A motor's encoder cover screws onto the rear of the housing, and this joint must keep out coolant to IP67. Seen along the shaft, with the axis as datum, both faces share one outline: a disc of 51 mm radius with four screw lugs, and a connector tower 40 mm wide that rises to 64 mm. The cover's hollow has a radius of 38.8 mm, and is 34 mm wide in the tower. Four M3 screws sit at (46.5, -26.5) mm and at each quarter turn, and draw the faces to 0.8 mm apart. The yearly need is 10,000.

The gap between the faces is 0.8 mm, so 1 mm NBR sheet is squeezed by a fifth. NBR withstands oily coolant. A flat outline with plain holes can be cut in one stroke of a compound die.

The rubber follows the outer edge of both faces. Its opening has a radius of 47 mm, and in the tower it is 32 mm wide and ends at 60 mm, so the band is at least 4 mm wide. The cover's tower walls are 3 mm, so 1 mm of the band lies free inside them.

The 3.4 mm screw holes sit in the lugs, 53.5 mm from the axis. That leaves 4.8 mm of rubber between each hole and the opening, so water that creeps along a screw is still outside the seal.

CAD program (build123d, mm):

```python
"""Cover gasket."""

from math import cos, hypot, radians, sin
from build123d import *

CLEAR = {3: 3.4, 4: 4.5, 6: 6.6}
GASKET = 1
FRAME_HALF = 64
TOWER_HALF, TOWER_TOP = 20, FRAME_HALF
RIM_R, RIM_ARM, RIM_SHORT, COVER_SCREW, LUG_R = 51, 51.5, 23.5, (46.5, -26.5), 5
GASKET_BAND = 4


def turned(point, angle):
    c, s = cos(radians(angle)), sin(radians(angle))
    return point[0] * c - point[1] * s, point[0] * s + point[1] * c


def pinwheel(point):
    return [turned(point, a) for a in (0, 90, 180, 270)]


def outline(points, plane=Plane.XY):
    """A closed outline; a third number at a point is the radius of that corner."""
    corners = [p[:2] for p in points]
    if sum(a[0] * b[1] - a[1] * b[0] for a, b in zip(corners, corners[1:] + corners[:1])) < 0:
        corners.reverse()
    with BuildSketch(plane) as sketch:
        Polygon(*corners, align=None)
        for x, y, radius in (p for p in points if len(p) == 3):
            fillet(sketch.vertices().sort_by_distance((x, y, 0))[0], radius)
    return sketch.sketch


def on_circle(sketch, radius):
    return [v for v in sketch.vertices() if abs(hypot(v.X, v.Y) - radius) < 0.001]


def rim_sketch(z, top, grow=0.0):
    """The face between housing and cover: a ring, four lugs and the connector tower."""
    x, y = COVER_SCREW
    lug = outline([(0, y - LUG_R - grow), (RIM_ARM + grow, y - LUG_R - grow, LUG_R + grow), (RIM_ARM + grow, RIM_SHORT + grow, 2.5 + grow), (0, RIM_SHORT + grow)])
    with BuildSketch(Plane.XY.offset(z)) as sketch:
        Circle(RIM_R + grow)
        with PolarLocations(0, 4):
            add(lug)
        with Locations((0, top / 2)):
            RectangleRounded(2 * (TOWER_HALF + grow), top, 1.2)
        fillet(on_circle(sketch, RIM_R + grow), 1.5)
    return sketch.sketch


COVER_SCREWS = pinwheel(COVER_SCREW)

with BuildPart() as gasket:
    with BuildSketch():
        add(rim_sketch(0, TOWER_TOP))
        Circle(RIM_R - GASKET_BAND, mode=Mode.SUBTRACT)
        RectangleRounded(2 * (TOWER_HALF - GASKET_BAND), TOWER_TOP - GASKET_BAND, 4, align=(Align.CENTER, Align.MIN), mode=Mode.SUBTRACT)
        with Locations(*COVER_SCREWS):
            Circle(CLEAR[3] / 2, mode=Mode.SUBTRACT)
    extrude(amount=GASKET)

result = gasket.part
```
